- Closes the top of a small battery case that a child slides, nose first, into a toy's bay.
- Datum: the ABS tray's rim plane and its front edge. The tray is 22.1 mm wide and 38 mm long; the last 3 mm, the grip's end, is 23.8 mm wide.
- Inside, the tray is 20.0 mm wide. Its front wall is 1.05 mm thick, with a gap 7.4 mm wide, centred 1.0 mm to the right of the middle. A socket fills the gap's lower part, up to 5.0 mm below the rim; its face is 0.7 mm behind the front edge.
- Two square seats, 1.1 mm wide and 0.55 deep, in the rim 36.0 mm back, 10.4 mm each side of the middle.
- The cell touches the rim plane from the rear up to 5.7 mm behind the front edge.
- A circuit board stands across the tray's nose between ribs, which lie 2.5 to 5.7 mm behind the front edge. Board and ribs end 0.7 mm below the rim.
- The bay's roof is 1.3 mm above the rim. A fixed contact holder, 4.8 mm wide and centred on the tray's middle, reaches to 0.65 mm behind the front edge.
- It is never opened again. Quantity: 100,000 a year.

Since the case stays shut, I cement the lid on with solvent, which calls for the tray's own plastic: black ABS. The plate is 1.05 mm thick, leaving 0.25 mm under the bay's roof.

It must find its place while the cement is wet. A lip, 1.0 mm thick and 0.5 mm deep, fits inside the tray's nose. It can't run all round, because the cell touches the lid behind it, so two lugs in the square seats locate the rear.

Above the socket the tray's front wall is open. A tab, 7.1 mm wide, reaches down 4.8 mm and ends 0.2 mm above the socket, which shuts the gap. A notch 5.2 mm wide in the front edge clears the contact holder.

A child rarely starts the pack level, so the nose has a 30 degree ramp, 0.6 mm high, that slides under the roof. Eight vent slots go through the plate. Everything draws straight up and down, and the mould parts at the plate's edge.

The part in CadQuery (millimetres):

```python
"""Pack lid. The lid's underside is on z = 0, the tray's rim plane; the nose points to +y, with the front edge on y = 16.7; its lip and lugs find the tray, and its tab shuts the gap over the socket."""

from math import radians, tan
import cadquery as cq

FINE_DRAFT = 0.6
WALL = 1.05
LAP = 0.1  # overrun of the vents' cut; also narrows the tab and sets it back from the socket's face
LEAD_IN, RAMP_H = 30.0, 0.6  # the nose's ramp: its angle and height
GLUE_PLAY, SEAT_PLAY = 0.04, 0.1
PACK_W = 21.9
PACK_H = 10.3
PACK_REAR = -21.2
PACK_FRONT = 16.7
HEAD_W, HEAD_Y, HEAD_CORNER = 23.6, -18.3, 1.8
VENT_X, VENT_Y, VENT_W, VENT_L = (-7.2, -2.5, 2.5, 7.2), (-3.4, 7.4), 2.1, 7.0
LIP_T, LIP_H, LUG_Y = 1.0, 0.5, -19.3  # a lip and two lugs locate the lid, clear of the cell
GUARD_T = 1.0
GUARD_Y = 12.1
GUARD_RIB = 1.0
GUARD_PLAY = 0.1
POWER_X = 1.0
POWER_W = 7.2
POWER_H = 3.2
POWER_L = 2.9
HOLDER_W = 4.8


def slope(angle):
    return tan(radians(angle))


RAMP_L = RAMP_H / slope(LEAD_IN)
TRAY_H = PACK_H - WALL
TRAY_FLARE = TRAY_H * slope(FINE_DRAFT)
ROOM_W = PACK_W - 2 * WALL
ROOM_Y = (PACK_REAR + WALL, PACK_FRONT - TRAY_FLARE - WALL)
POWER_FACE_Y = GUARD_Y + GUARD_T + POWER_L


def vents():
    plan = (
        cq.Sketch()
        .push([(x, y) for x in VENT_X for y in VENT_Y])
        .rect(VENT_W, VENT_L)
        .reset()
        .vertices()
        .fillet(0.7)
    )
    return cq.Workplane("XY", origin=(0, 0, -LAP)).placeSketch(plan).extrude(WALL + 2 * LAP)


def lugs():
    """The lid's two lugs."""
    x = (ROOM_W + LIP_T) / 2
    return cq.Workplane("XY").pushPoints([(-x, LUG_Y), (x, LUG_Y)]).rect(LIP_T, LIP_T).extrude(-LIP_H)


def lip():
    width = ROOM_W - GLUE_PLAY
    rear, front = GUARD_Y - GUARD_PLAY - GUARD_RIB, ROOM_Y[1] - GLUE_PLAY / 2
    middle, length = (rear + front) / 2, front - rear
    inside = cq.Workplane("XY").center(0, middle - LIP_T).rect(width - 2 * LIP_T, length).extrude(-LIP_H)
    return (
        cq.Workplane("XY")
        .center(0, middle)
        .rect(width, length)
        .extrude(-LIP_H)
        .edges("|Z")
        .fillet(0.6)
        .cut(inside)
    )


def tab():
    """The tab's sides lean outward from its foot."""
    foot = WALL + POWER_H + 2 * SEAT_PLAY - TRAY_H
    width, thickness = POWER_W - LAP, WALL
    spread = -2 * foot * slope(FINE_DRAFT)
    return (
        cq.Workplane("XY", origin=(POWER_X, POWER_FACE_Y - LAP - WALL / 2, foot))
        .rect(width, thickness)
        .workplane(offset=-foot)
        .rect(width + spread, thickness + spread)
        .loft(ruled=True)
    )


head = (
    cq.Workplane("XY")
    .center(0, (PACK_REAR + HEAD_Y - TRAY_FLARE) / 2)
    .rect(HEAD_W + 2 * TRAY_FLARE, HEAD_Y - PACK_REAR + TRAY_FLARE)
    .extrude(WALL)
)
plate = (
    cq.Workplane("XY")
    .center(0, (HEAD_Y + PACK_FRONT) / 2)
    .rect(PACK_W + 2 * TRAY_FLARE, PACK_FRONT - HEAD_Y)
    .extrude(WALL)
    .union(head)
    .edges("|Z").edges("<Y").fillet(HEAD_CORNER)
    .edges("|Z").edges(">Y").fillet(1.2)
    .faces(">Z").edges().chamfer(0.2)
)
ramp = (
    cq.Workplane("YZ")
    .polyline([(PACK_FRONT - RAMP_L, WALL), (PACK_FRONT, WALL - RAMP_H), (PACK_FRONT, WALL)])
    .close()
    .extrude(HEAD_W / 2, both=True)
)
# A notch clears the holder of the power contacts
notch_y = POWER_FACE_Y - LAP / 2
notch = cq.Workplane("XY", origin=(0, notch_y, -LIP_H - 4)).box(
    HOLDER_W + 4 * SEAT_PLAY, PACK_FRONT - notch_y, WALL + LIP_H + 4, centered=(True, False, False)
)

result = plate.cut(ramp).union(lip()).union(lugs()).union(tab()).cut(vents()).cut(notch)
```
